A toy vehicle listens through a small microphone in its floor, while motors and gears shake that same floor; this piece holds the microphone and keeps the rattle away from it. The microphone is a can 6 mm across and 2.7 mm high with two pins on top, and it faces down to a 3 mm sound hole. It stands in a round well in the floor, concentric with the hole, 8.2 mm across at the bottom, 8.3 mm at the mouth and 4.9 mm deep; one is needed for each of 60,000 toys a year.

Hard plastic would pass the gears' noise straight into the can, so the microphone should touch nothing but something soft. I mould the sleeve in silicone, with a 1.3 mm wall all round the can and a 1 mm lip underneath.

It holds by squeeze alone. The outside is 8.4 mm, slightly more than the well, and the pocket is 5.8 mm for the 6 mm can. A small chamfer at the bottom starts it into the well. The tight fit also seals the sides, so the microphone hears the room through the hole and not the inside of the toy.

The lip's opening is 4 mm, wider than the sound hole, so a sleeve that sits a little off centre doesn't cover it. At 4.5 mm high, the sleeve stays inside the well, and its rim stands 0.8 mm above the can. The pins come out of the open top.

The model, in build123d:

```python
"""Microphone sleeve. Holds the microphone off the toy's floor"""

from build123d import *

MIC_D = 6
SOUND_HOLE = 3
SLEEVE_D, SLEEVE_HIGH, SLEEVE_LIP = 8.4, 4.5, 1

with BuildPart() as sleeve:
    with BuildSketch(Plane.XZ):
        Polygon((SOUND_HOLE / 2 + 0.5, 0), (SLEEVE_D / 2 - 0.4, 0), (SLEEVE_D / 2, 0.6), (SLEEVE_D / 2, SLEEVE_HIGH), (MIC_D / 2 - 0.1, SLEEVE_HIGH),
                (MIC_D / 2 - 0.1, SLEEVE_LIP), (SOUND_HOLE / 2 + 0.5, SLEEVE_LIP), align=None)
    revolve(axis=Axis.Z)

result = sleeve.part
```
